This case joins a robot's elbow to its rolling forearm and holds the roll drive. Datum: roll axis at the elbow's front face; x right, y forward, z up.

- Elbow: M6 threads at x ±63, z −69 and 79, and x ±26, z 108; 6 mm dowels at x ±64, z 0. Its opening, 108 wide from z −27 to 97, must be closed.
- Motor, from behind, at z 54: 50 mm spigot, 3 long; 44 x 2 O-ring; M5 on 70. Its 39 mm pinion drives a 75 mm wheel at y 19 to 31 and ends at y 32; its end washer and screw reach y 40.
- Reducer, from the front, seated at y 102: 115 mm spigot, 32.5 deep; twelve M5 on 132.
- Cable tube on the axis, turning, with a 30 x 40 x 7 seal at the rear; cable clamp behind, M4 64 apart.
- Zero pointer: M5 at x 74, y 82 and 95.

Torque 216 N m, bending 500 N m. Grease-filled. Sixty yearly.

Plate, gear room and reducer seat must stay in line and hold grease, so they are one A356 sand casting. It is light, and a pattern pays at 60 a year.

A 15 mm plate closes the elbow's opening and takes the six screws. The gear room opens forward with draft, and the motor's pocket opens to the rear. The pocket is 42 mm wide, 1.5 mm clear of the pinion all round, and breaks into the gear room where the teeth mesh.

The neck narrows from 164 to about 154 mm in diameter. At its end that leaves more than 7 mm outside the M5 threads, also at the pointer's flat. The 115 mm bore has an O-ring seat at its mouth. The seal sits in the rear wall.

The small lug on the neck, at the upper left as seen from the front, has no hole and carries nothing. It serves no need and should come off the pattern.

One dowel has a hole, the other a slot with 0.5 mm of room each way, so the scatter of their distance does no harm. Grease enters at the side and can drain below, with a vent on top.

The part in CadQuery (millimetres):

```python
"""Axis 4 case. Turned half round from the brief's datum, with the elbow's front face at y = -150: the brief's x and y are -x and -150 - y here."""

import math
import cadquery as cq

PITCH = {4: 0.7, 5: 0.8}  # ISO 261 coarse
TAP_DRILL = {4: 3.3, 5: 4.2}
CLEARANCE = {6: 6.6}  # ISO 273 medium
COUNTERBORE = {6: 11}
LEAD_IN = 0.5
STOCK = 3
DRAFT = 1.5
O_RING_CORD, O_RING_SEAT = 2, (5.6, 1.55)  # the seat at a bore's mouth: so much wider, so deep
MILLED_PLAY = 0.06  # on the diameter, about H8: the reducer's bore is too wide for the boring head, and is milled
SMALL_DOWEL = (6, 16)
DOWEL_SLOT_PLAY, DOWEL_SLIDE = 0.02, 0.5  # a dowel that only clocks stands in a slot: its play across, and its room each way along


def polar(radius, angle, about=(0, 0)):
    return about[0] + radius * math.cos(math.radians(angle)), about[1] + radius * math.sin(math.radians(angle))


def ring(pcd, count, start=0, about=(0, 0)):
    return [polar(pcd / 2, start + 360 * k / count, about) for k in range(count)]


def turned(profile, z=0):
    """Corner points (radius, y) revolved about the line along y at height z."""
    return cq.Workplane("XY", origin=(0, 0, z)).polyline(profile).close().revolve(360, (0, 0, 0), (0, 1, 0))


def tapped(face, spots, size, depth):
    """Blind threads with their run-out; a negative depth runs against the face's normal."""
    drilled = depth + math.copysign(3 * PITCH[size], depth)
    threads = face.pushPoints(spots).circle(size / 2).extrude(depth)
    return threads.union(face.pushPoints(spots).circle(TAP_DRILL[size] / 2).extrude(drilled))


ELBOW_UP = 135
ELBOW_HALF = 75
ELBOW_FRONT = -150
ELBOW_EAVES = 236 - ELBOW_UP
ELBOW_ROOF = 258 - ELBOW_UP
ELBOW_CHIN = 44 - ELBOW_UP
CASE_PLATE, NECK_RS, NECK_STEP, NECK_END, NECK_ROOM = 15, (82, 78), -216, -252, 104
AXIS4_MOTOR = (0, 54)
AXIS4_MOTOR_O_RING = 44
HUMP_R = 35
NECK_LUG_END = -202  # a plain cast lug, undrilled, with nothing fixed to it; at the neck's upper left as seen from the front
CASE_FRONT = ELBOW_FRONT - CASE_PLATE
POINTER_X = -74

# Casting, parted at the back of its plate
# Upright sides under an arched roof
section = (
    cq.Sketch()
    .face(
        cq.Wire.makePolygon(
            [
                (-ELBOW_HALF, ELBOW_CHIN + 6),
                (ELBOW_HALF, ELBOW_CHIN + 6),
                (ELBOW_HALF, ELBOW_EAVES),
                (30, ELBOW_ROOF - 1.5),
                (0, ELBOW_ROOF),
                (-30, ELBOW_ROOF - 1.5),
                (-ELBOW_HALF, ELBOW_EAVES),
            ],
            close=True,
        )
    )
    .vertices("<Y").fillet(12)
    .reset()
    .vertices(cq.selectors.BoxSelector((-80, ELBOW_EAVES - 1, -1), (80, ELBOW_EAVES + 1, 1))).fillet(10)
    .reset()
    .vertices(cq.selectors.BoxSelector((-31, ELBOW_ROOF - 2, -1), (31, ELBOW_ROOF - 1, 1))).fillet(60)
    .reset()
    .vertices(">Y").fillet(200)
    .reset()
)
plate = (
    cq.Workplane("XZ", origin=(0, ELBOW_FRONT + STOCK, 0))
    .placeSketch(section)
    .extrude(CASE_PLATE + STOCK, taper=DRAFT)
)
neck = turned([
    (0, NECK_END - STOCK),
    (NECK_RS[1] - 1, NECK_END - STOCK),
    (NECK_RS[1], NECK_STEP),
    (NECK_RS[0] - 1.5, NECK_STEP + 1),
    (NECK_RS[0], ELBOW_FRONT + STOCK),
    (0, ELBOW_FRONT + STOCK),
])
hump_top = AXIS4_MOTOR[1] + HUMP_R
hump = (
    cq.Workplane("XZ", origin=(0, CASE_FRONT, hump_top / 2))
    .placeSketch(cq.Sketch().rect(2 * HUMP_R, hump_top).vertices().fillet(14))
    .extrude(CASE_FRONT - NECK_STEP - 5, taper=2)
)
lug = (
    cq.Workplane("XZ", origin=(0, CASE_FRONT, 0))
    .center(*polar(79, 140))
    .slot2D(28, 14, 140)
    .extrude(CASE_FRONT - NECK_LUG_END, taper=2)
)
room = turned([
    (0, NECK_END - STOCK),
    (NECK_ROOM / 2 + 2.5, NECK_END - STOCK),
    (NECK_ROOM / 2, CASE_FRONT - 1),
    (0, CASE_FRONT - 1),
]).edges(">Y").fillet(6)
case = plate.union(neck).union(hump).union(lug).cut(room)

# Machined faces
back = cq.Workplane("XZ", origin=(0, ELBOW_FRONT, 0))
neck_face = cq.Workplane("XZ", origin=(0, NECK_END, 0))
pointer_face = cq.Workplane("YZ", origin=(POINTER_X, 0, 0))
case = (
    case.cut(back.rect(200, 300).extrude(-(STOCK + 2)))
    .cut(neck_face.circle(NECK_RS[1] + 1).extrude(STOCK + 2))
    .cut(
        cq.Workplane("XY").box(STOCK + 2, 45, 72, centered=(False, False, True))
        .translate((POINTER_X - STOCK - 2, NECK_END - 12, 0))
    )
)

# The H7 bore for the motor's short spigot, which centres on all its length and presses the O-ring with its end
pilot_r, pilot_end = 50 / 2, ELBOW_FRONT - 3.2
o_ring_r, o_ring_end = AXIS4_MOTOR_O_RING / 2 + O_RING_CORD, ELBOW_FRONT - 3 - O_RING_SEAT[1]
motor_bore = turned([
    (0, ELBOW_FRONT),
    (pilot_r + LEAD_IN, ELBOW_FRONT),
    (pilot_r, ELBOW_FRONT - LEAD_IN),
    (pilot_r, pilot_end),
    (o_ring_r, pilot_end),
    (o_ring_r, o_ring_end),
    (42 / 2, o_ring_end),
    (42 / 2, ELBOW_FRONT - 51),
    (0, ELBOW_FRONT - 51),
], AXIS4_MOTOR[1])

# The reducer's bore, with the O-ring's seat at its mouth
body_r, seat_end = (115 + MILLED_PLAY) / 2, NECK_END + O_RING_SEAT[1]
neck_bore = turned([
    (0, NECK_END),
    ((115 + O_RING_SEAT[0]) / 2, NECK_END),
    ((115 + O_RING_SEAT[0]) / 2, seat_end),
    (body_r + LEAD_IN, seat_end),
    (body_r, seat_end + LEAD_IN),
    (body_r, NECK_END + 34),
    (0, NECK_END + 34),
])

seal_mouth = CASE_FRONT - 1
neck_seal_bore = turned([
    (0, seal_mouth),
    (40 / 2 + LEAD_IN, seal_mouth),
    (40 / 2, seal_mouth + LEAD_IN),
    (40 / 2, seal_mouth + 8),
    (33 / 2, seal_mouth + 8),
    (33 / 2, seal_mouth + 17),
    (0, seal_mouth + 17),
])
case = case.cut(motor_bore).cut(neck_bore).cut(neck_seal_bore)

# Threads
case = (
    case.cut(tapped(back, ring(70, 4, 45, AXIS4_MOTOR), 5, 10.5))
    .cut(tapped(back, ring(64, 2), 4, 7.5))
    .cut(tapped(neck_face, ring(132, 12, 15), 5, -11))
    .cut(tapped(pointer_face, [(-232, 0), (-245, 0)], 5, 10))
)

# Dowels: one in a reamed hole, its fellow in a slot
slot_width = SMALL_DOWEL[0] + DOWEL_SLOT_PLAY
case = (
    case.cut(back.pushPoints([(-64, 0)]).circle(SMALL_DOWEL[0] / 2).extrude(10))
    .cut(back.pushPoints([(64, 0)]).slot2D(2 * DOWEL_SLIDE + slot_width, slot_width).extrude(9))
)

# Screws to the elbow
case = (
    case.copyWorkplane(cq.Workplane("XZ", origin=(0, CASE_FRONT, 0)))
    .pushPoints([(-63, -69), (-63, 79), (63, -69), (63, 79), (-26, 108), (26, 108)])
    .cboreHole(CLEARANCE[6], COUNTERBORE[6], 4.5)
)

# Grease, drain and vent
grease = cq.Workplane("YZ", origin=(-81.5, -178, 0)).circle(6 / 2).extrude(30.5)
drain = cq.Workplane("XY", origin=(0, -208, -81)).circle(6 / 2).extrude(29.5)
case = case.cut(grease).cut(drain)
case = (
    case.copyWorkplane(cq.Workplane("XY", origin=(0, -190, hump_top)))
    .cboreHole(8, 22, 2.5, depth=14.5)  # opened while it is greased
)

result = case
```
